One half of a two-part casing for the first segment of a robot thumb; yours covers the side at x > 0. The other half meets it at x = 0. Handling loads only; 300 a year.

Origin on the root pin, x along the pin, y to the back, z to the tip.
- Metal body: reaches x = 6. It includes a gear case up to z = 73. A 13 mm motor along the back reaches x = 6.5, and an angle sensor at the middle joint x = 8.
- Middle joint: pin at z = 65.5. The next segment turns 40° about it.
- Moving strut: x 6.15 to 8.15, 4.7 mm wide at its eyes, from y/z 6.4/3.9 to -7.5/66.4 with the thumb straight, and from 7.4/-0.9 to -6.4/61.6 with it fully bent. Its pins end at x = 8.
- Two M2 screws come through the body from the other half at y/z -5.2/17 and -5.7/35.5, and end at x = 8.8.
- A 4 mm wide metal lug sticks out in front, z 8.5 to 14, to y = -13.4.

Stay within x = 14 and y = 22.

The strut sweeps a diagonal path close to the body, so the casing must be hollow there and still hold two screws. I print it in PA12 powder. The strut's room and the undercut behind the joint boss then need no tooling.

The skin has a wall of about 1.4 mm up to z = 37, and of about 2 mm from z = 55 up, with a smooth rise between. It bulges to about x = 12.3 near z = 52. With 1.4 mm all the way, it would be too thin to print soundly in two places: about 0.4 mm would be left over the gear case's rear corners near z = 70, and under 0.3 mm where the strut's room meets the front edge near z = 60. The metal and the strut need their room inside, so the extra 0.6 mm is on the outside, which leaves about 0.9 mm at the thinnest. I ask the other half's designer for the same 0.6 mm from z = 55 up, and the same smooth rise to it from z = 37, or a step would stand at the seam. A flat ear covers the root pin and a round boss of 7.3 mm radius covers the middle joint. Both start at x = 8.5, 0.35 mm outside the strut.

Where the screws arrive, solid bosses reach in to the metal body. Each has a 3 mm hole, 3.6 mm deep, for a heat-set M2 insert 3 mm long, since a thread in nylon would wear with repeated opening. The inserts span x = 6 to 9, so the screws fill them almost completely.

A slot in the front edge leaves 0.4 mm beside the lug. The parting face stands at x = 0.05, half of a 0.1 mm seam.

The model, in FreeCAD:

```python
"""Thumb front shell."""

import math
import FreeCAD as App
import Part
from FreeCAD import Vector

EYE = "eye"
THUMB_FIRST = 65.5
INSERT_D, INSERT_LENGTH = 3, 3
MODULE = 0.5
WORM_D = 6
FINGER_TEETH = 30
FINGER_CENTRES = (WORM_D + MODULE * FINGER_TEETH) / 2
THRUST_BEARING = (4, 9, 4, 1.2)  # F4-9M: bore, outside, height, thickness of a washer
CASE_HALF, CASE_TOP, CASE_BEHIND, CASE_ROUND = 6, 7.2, 5.4, 2
BASE_FOOT = -10.5
BEND_FOOT = BASE_FOOT - THRUST_BEARING[2]
JAW_OUT = 7.8
JAW_BEVEL = 3.7
SLIDE = 0.2  # room round the gear case; the skin is thinner than WALL by as much
STAGE_TILT = 6  # the bend motor's tail rises into the shell
THUMB_ANCHOR = (6.4, 3.9)
THUMB_CRANK = (-7.4, 1.3)
SHELL_SCREWS = [(-5.2, 17), (-5.7, 35.5)]
SHELL_ROOM, EAR_FACE, THUMB_BOSS_R, THUMB_BOSS_TOP, SHELL_END = 8.5, 11, 7.3, 12.3, 7.6
LUG_HALF = 2
WALL = 1.6
SEAM = 0.1
THUMB_SHELL = [(2, -10.2, 10.2, -10.5, 10.5, 0, 0.95, 0.98, 0), (19, -11.6, 11.6, -11, 15, 0, 0.88, 0.82, 0),
               (37, -12, 12, -10.8, 17.8, 0, 0.86, 0.74, 0), (55, -11.7, 11.7, -10.6, 19.1, 0, 0.86, 0.76, 0),
               (65, -11.2, 11.2, -10.2, 18.5, 0, 0.86, 0.78, 0), (75, -10.4, 10.4, -9.4, 16.5, 0, 0.86, 0.8, 0)]
THICKER_FROM, THICKER_BY = 55, 0.6  # added outside from this height up, with a smooth rise from the section below, over the gear case's corners and the strut's room


def tangent_arc(a, way, b):
    """The arc from a to b that sets out along way and turns left."""
    chord = b - a
    bulge = Vector(chord.y, -chord.x, 0) * (math.tan(way.getAngle(chord) / 2) / 2)
    return Part.Arc(a, (a + b) * 0.5 + bulge, b).toShape()


def outline(*nodes):
    """A face of lines and tangent arcs through corners and round eyes, counter-clockwise."""
    circles = [(Vector(node[0], node[1], 0), node[2] if EYE in node else 0) for node in nodes]
    runs = []
    for (a, ra), (b, rb) in zip(circles, circles[1:] + circles[:1]):
        turn = App.Rotation(Vector(0, 0, 1), -math.degrees(math.acos((ra - rb) / (b - a).Length)))
        out = turn.multVec((b - a).normalize())
        runs.append([a + out * ra, b + out * rb])
    ways = [(b - a).normalize() for a, b in runs]
    for k, node in enumerate(nodes):
        if len(node) == 3:
            back = node[2] * math.tan(ways[k - 1].getAngle(ways[k]) / 2)
            runs[k - 1][1] = runs[k - 1][1] - ways[k - 1] * back
            runs[k][0] = runs[k][0] + ways[k] * back
    edges = []
    for k, node in enumerate(nodes):
        a, b = runs[k]
        if len(node) > 2:
            edges.append(tangent_arc(runs[k - 1][1], ways[k - 1], a))
        if (b - a).Length > 1e-6:
            edges.append(Part.LineSegment(a, b).toShape())
    return Part.Face(Part.Wire(edges))


def box(u0, u1, v0, v1, r=0):
    return outline(*((u, v, r) if r else (u, v) for u, v in ((u0, v0), (u1, v0), (u1, v1), (u0, v1))))


def along(axis, length):
    return Vector(*(length * (axis == name) for name in "xyz"))


def level(axis, at):
    """The sketch plane across an axis: (y, z) for x, (x, z) for y, (x, y) for z."""
    turn = {"x": App.Rotation(Vector(1, 1, 1), 120), "y": App.Rotation(Vector(1, 0, 0), 90), "z": App.Rotation()}[axis]
    return App.Placement(along(axis, at), turn)


def pad(axis, sketch, start, end):
    return sketch.transformed(level(axis, start).toMatrix()).extrude(along(axis, end - start))


def pocket(shape, axis, sketch, start, end):
    return shape.cut(pad(axis, sketch, start, end))


def section(z, x0, x1, y0, y1, mid, front, back, slope):
    x = (x0 + x1) / 2
    ring = [Vector(u, v, z + slope * v) for u, v in ((x1, mid), (x1, y1), (x, y1), (x0, y1), (x0, mid), (x0, y0), (x, y0), (x1, y0), (x1, mid))]
    edges = []
    for k, full in enumerate((back, back, front, front)):
        a, corner, b = ring[2 * k:2 * k + 3]
        curve = Part.BezierCurve()
        curve.setPoles([a, a + (corner - a) * full, b + (corner - b) * full, b])
        edges.append(curve.toShape())
    return Part.Wire(edges)


def skin(rows):
    return Part.makeLoft([section(*row) for row in rows], True, False, False, 8)


def inset(row, by):
    """A section drawn in all round, or let out if by is negative."""
    return (row[0], row[1] + by, row[2] - by, row[3] + by, row[4] - by, *row[5:])


def inside(rows, wall):
    """The rows of the room behind a wall of even thickness."""
    room = []
    for k, row in enumerate(rows):
        a, b = rows[max(k - 1, 0)], rows[min(k + 1, len(rows) - 1)]
        room.append((row[0], *(row[i] + (-1) ** (i + 1) * wall * math.hypot(1, (b[i] - a[i]) / (b[0] - a[0])) for i in range(1, 5)), *row[5:]))
    return room


def bevel(shape, centres, side, room=0):
    """Takes off a long back edge of a thumb stage's case."""
    x, y = side * (CASE_HALF + room), centres + JAW_OUT + room
    return pocket(shape, "z", outline((x, y - JAW_BEVEL), (x, y), (x - side * JAW_BEVEL, y)), 2 * BEND_FOOT, 2 * CASE_TOP)


def narrow(shape, half, sketch):
    """Takes both sides down to a half width."""
    for side in (-1, 1):
        shape = pocket(shape, "x", sketch, side * half, side * 2 * CASE_HALF)
    return shape


def thumb_shell():
    """Both halves as one: the long body, the flat ears at its root and the round bosses at its middle joint."""
    end = THUMB_FIRST + SHELL_END
    ear = outline((-6.5, -9.5, 3.5), (7, -8.5, 9), (11.5, 1, 6), (5.5, 9, 3), (-9.6, 7.5, 1))

    case = pad("x", box(-5, FINGER_CENTRES + CASE_BEHIND + SLIDE, BEND_FOOT, CASE_TOP + SLIDE, CASE_ROUND), -CASE_HALF - SLIDE, CASE_HALF + SLIDE)
    for edge in (-1, 1):
        case = bevel(case, FINGER_CENTRES, edge, SLIDE)
    stage = App.Placement(Vector(0, 0, THUMB_FIRST), App.Rotation(Vector(1, 0, 0), -STAGE_TILT))

    room = skin(inside(THUMB_SHELL, WALL - SLIDE))
    for y, z in SHELL_SCREWS:
        room = narrow(room, CASE_HALF, outline((y, z, 2.9, EYE), (y - 6, z, 2.9, EYE)))

    shell = skin([inset(row, -THICKER_BY) if row[0] >= THICKER_FROM else row for row in THUMB_SHELL])
    shell = shell.cut(room)
    shell = pocket(shell, "x", outline((25, end), (25, end + 9), (-15, end + 9), (-15, THUMB_FIRST - 7.5), (-6, THUMB_FIRST - 4), (0, end)), -15, 15)
    shell = pocket(shell, "x", outline((-15, 0), (15, 0), (15, 5), (-15, 7.4)), -15, 15)
    for side in (-1, 1):
        shell = shell.fuse(pad("x", ear, side * SHELL_ROOM, side * EAR_FACE))
        boss = Part.makeCylinder(THUMB_BOSS_R, THUMB_BOSS_TOP - SHELL_ROOM, Vector(side * SHELL_ROOM, 0, THUMB_FIRST), Vector(side, 0, 0))
        rim = [e for e in boss.Edges if abs(e.CenterOfMass.x) > THUMB_BOSS_TOP - 0.01]
        shell = shell.fuse(boss.makeFillet(0.8, rim))
    shell = shell.removeSplitter()
    shell = shell.cut(case.transformed(stage.toMatrix()))
    shell = pocket(shell, "x", outline((7.4, -1, 2.8, EYE), (*THUMB_ANCHOR, 2.8, EYE), (0, 30)), -SHELL_ROOM, SHELL_ROOM)
    shell = pocket(shell, "x", outline((0, THUMB_FIRST - 30), (0, THUMB_FIRST + 2), (THUMB_CRANK[0], THUMB_FIRST - 1, 2.8, EYE)), -SHELL_ROOM, SHELL_ROOM)
    shell = pocket(shell, "y", box(-LUG_HALF - 0.4, LUG_HALF + 0.4, 0, 15, 0.8), -15, -5)
    return shell.removeSplitter()


half = thumb_shell().common(Part.makeBox(20, 60, 100, Vector(SEAM / 2, -30, -20)))
for y, z in SHELL_SCREWS:
    half = half.cut(Part.makeCylinder(INSERT_D / 2, INSERT_LENGTH + 0.6, Vector(CASE_HALF, y, z), Vector(1, 0, 0)))

result = half
Part.show(result)
```
